- Purpose: keep a strapped 1 kg battery pack from sliding on its carrier plate, and off the plate's screw heads.
- It lies on the plate's flat underside. Datum: x across, y along; the plate runs from y = -83 to 142 mm and is at least 45 mm wide.
- Strap notches cut the plate's edges back to x = ±20.5 at y = 70 and 125.
- The plate has windows 18 mm wide on the centreline, from y = -71 to 22 and from 40 to 130, which should stay open.
- Screw heads 5.7 mm across and 1.65 mm high stand at x = ±16, y = -61, 31 and 108. A key must reach them with the pad in place.
- Dry outdoor use, 0 to 40 °C.
- 300 a year.

Soft sheet does both jobs: it grips the pack and spaces it. I choose self-adhesive foam 4 mm thick, so it can squash by 2.35 mm before the pack reaches a 1.65 mm screw head. A steel-rule die cuts the outline and openings in one stroke.

The pad is 40 mm wide, which keeps it 0.5 mm inside the strap notches, and stops 2 mm short of the plate at each end. Its windows repeat those of the plate.

Round each screw head is a 7 mm wide slot, 0.65 mm clear of the head and open to the pad's edge. The screws can be undone without peeling the foam. Beside the windows this leaves a strip 3.5 mm wide, the weakest place while the pad is handled; once stuck down, the plate supports it.

CAD program (CadQuery, mm):

```python
"""Battery pad."""

import cadquery as cq

BAY_R = 3
BATTERY_ENDS = (-83, 142)
BATTERY_POST_X, BATTERY_POST_Y = 16, (-61, 31, 108)  # the carrier plate's screws
BATTERY_WINDOW_W, BATTERY_WINDOWS = 18, ((-71, 22), (40, 130))
PAD_W, PAD_T, PAD_INSET, PAD_NOTCH_W = 40, 4, 2, 7  # non-slip foam that keeps the pack off the screw heads


def both_sides(points):
    return [(side * x, y) for x, y in points for side in (1, -1)]


def rounded_plate(width, start, end):
    return (
        cq.Workplane("XY")
        .center(0, (start + end) / 2)
        .rect(width, end - start)
        .extrude(PAD_T)
        .edges("|Z")
        .fillet(BAY_R)
    )


front, rear = BATTERY_ENDS
pad = rounded_plate(PAD_W, front + PAD_INSET, rear - PAD_INSET)
for start, end in BATTERY_WINDOWS:
    pad = pad.cut(rounded_plate(BATTERY_WINDOW_W, start, end))

notches = (
    cq.Workplane("XY")
    .pushPoints(both_sides([(BATTERY_POST_X + PAD_NOTCH_W / 2, y) for y in BATTERY_POST_Y]))
    .slot2D(2 * PAD_NOTCH_W, PAD_NOTCH_W)
    .extrude(PAD_T)
)

result = pad.cut(notches)
```
